- Closes the back of an instrument's fixed foot and holds all its sockets.
- Datum: top of the base z = 0, x from the middle, the foot's rear face y = 0.
- Foot: 251.8 wide and 92 high, with M3 threads at x = ±110.5, z = 14 and 82. Between x = ±104 it is open.
- To fit: a barrel socket M12 with two flats, a rocker switch (cut-out 19.2 x 13), a 16 mm round signal socket with an 18 mm nut, and a nine-pin D socket with fixings 25 apart.
- Inside, an M4 fixing for a cable clip at x = 68, z = 42.
- A sliding cover comes down behind it to z = 25.5, its lip 3.5 from the foot's face. The cover's flanks are at x = ±132.
- Loads: plugs pushed and pulled by hand. Warm air from the electronics has to get out.
- Indoors, 1,000 a year.

The sliding cover decides the layout. All sockets stand in one row at z = 14, low enough for the 18 mm nut to stay under the cover's lowest edge. Above that only low screw heads are allowed, and these pass inside the lip.

A flat sheet with many cut-outs is laser work. Aluminium 5052, 1.21 mm thick and powder coated black, is stiff enough with its lower edge folded inward between the foot's two sides. The sheet measures 262.6 x 91.7 mm, which covers the foot and stays inside the cover's flanks.

The barrel socket's hole has two flats so that it can't turn when its nut is tightened. The M3 holes are 4 mm wide and let the panel settle on its four threads. The clip's M4 stud is pressed in, so no screw head shows outside. A row of fourteen slots, 20 x 3.5 mm, lets the air through.

CAD program (CadQuery, mm):

```python
"""Foot panel. Here the top of the base is z = 38 and the foot's rear face is y = 133."""

import math
import cadquery as cq

SIDES = (-1, 1)
GA18 = 1.21
M3_CLEAR = 3.4
STUD_HOLE = 4
BASE_TOP = 38
SKIRT_REAR = 133
SKIRT_TOP = 130
SKIRT_RETURN = 104
SKIRT_RELIEFS = (42, 66)
PANEL_Y, PANEL_HALF = SKIRT_REAR + GA18, 131.3
PANEL_SCREWS = [(s * 110.5, z) for s in SIDES for z in (52, 120)]
SOCKET_Z, JACK_X, SWITCH_X, SIGNAL_X, SERIAL_X, SERIAL_PITCH = 52, -45, -12, 40, 78, 25
BAND_SCREW = 12
TOWER_CLIP = (32, 155)
PANEL_CLIP = (68, 68)
CLIP_STUDS = [(TOWER_CLIP[0], TOWER_CLIP[1] - BAND_SCREW), (PANEL_CLIP[0], PANEL_CLIP[1] + BAND_SCREW)]

t, low, half = GA18, BASE_TOP + 0.3, SKIRT_RETURN - 2
back = cq.Workplane("XZ", origin=(0, PANEL_Y, 0))


def rect(x0, x1, y0, y1, r=0):
    """A rectangle between its edges, as thick as the sheet."""
    block = back.pushPoints([((x0 + x1) / 2, (y0 + y1) / 2)]).rect(abs(x1 - x0), abs(y1 - y0)).extrude(t)
    return block.edges("|Y").fillet(r) if r else block


def circles(centres, d):
    return back.pushPoints(centres).circle(d / 2).extrude(t)


def flange(length):
    """The leg bent forward from the panel's lower edge, with an inside radius of t."""
    y, z = PANEL_Y - 2 * t, low + 2 * t
    c = math.sqrt(0.5)
    return (
        cq.Workplane("YZ", origin=(-half, 0, 0))
        .moveTo(PANEL_Y, z)
        .threePointArc((y + 2 * t * c, z - 2 * t * c), (y, low))
        .lineTo(y - length, low)
        .lineTo(y - length, low + t)
        .lineTo(y, low + t)
        .threePointArc((y + t * c, z - t * c), (y + t, z))
        .close()
        .extrude(2 * half)
    )


def vents(z):
    return back.center(0, z).rarray(9, 1, 14, 1).slot2D(20, 3.5, 90).extrude(t)


panel = rect(-PANEL_HALF, PANEL_HALF, low, SKIRT_TOP, 2).cut(rect(-half, half, low, low + 2 * t))
for s in SIDES:
    panel = panel.cut(rect(s * half, s * (half + 2), low, low + 3 * t))
    panel = panel.cut(circles([(s * PANEL_HALF, z + 1) for z in SKIRT_RELIEFS], 4))

jack = circles([(JACK_X, SOCKET_Z)], 12.2).intersect(
    rect(JACK_X - 7, JACK_X + 7, SOCKET_Z - 5.6, SOCKET_Z + 5.6)
)
panel = (
    panel.cut(circles(PANEL_SCREWS, 4))
    .cut(jack)
    .cut(circles([(SIGNAL_X, SOCKET_Z)], 16.2))
    .cut(circles(CLIP_STUDS[1:], STUD_HOLE))
    .cut(circles([(SERIAL_X + s * SERIAL_PITCH / 2, SOCKET_Z) for s in SIDES], M3_CLEAR))
    .cut(rect(SERIAL_X - 9.3, SERIAL_X + 9.3, SOCKET_Z - 5, SOCKET_Z + 5, 2))
    .cut(rect(SWITCH_X - 9.6, SWITCH_X + 9.6, SOCKET_Z - 6.5, SOCKET_Z + 6.5))
    .cut(vents(82))
    .union(flange(9))
)

result = panel
```
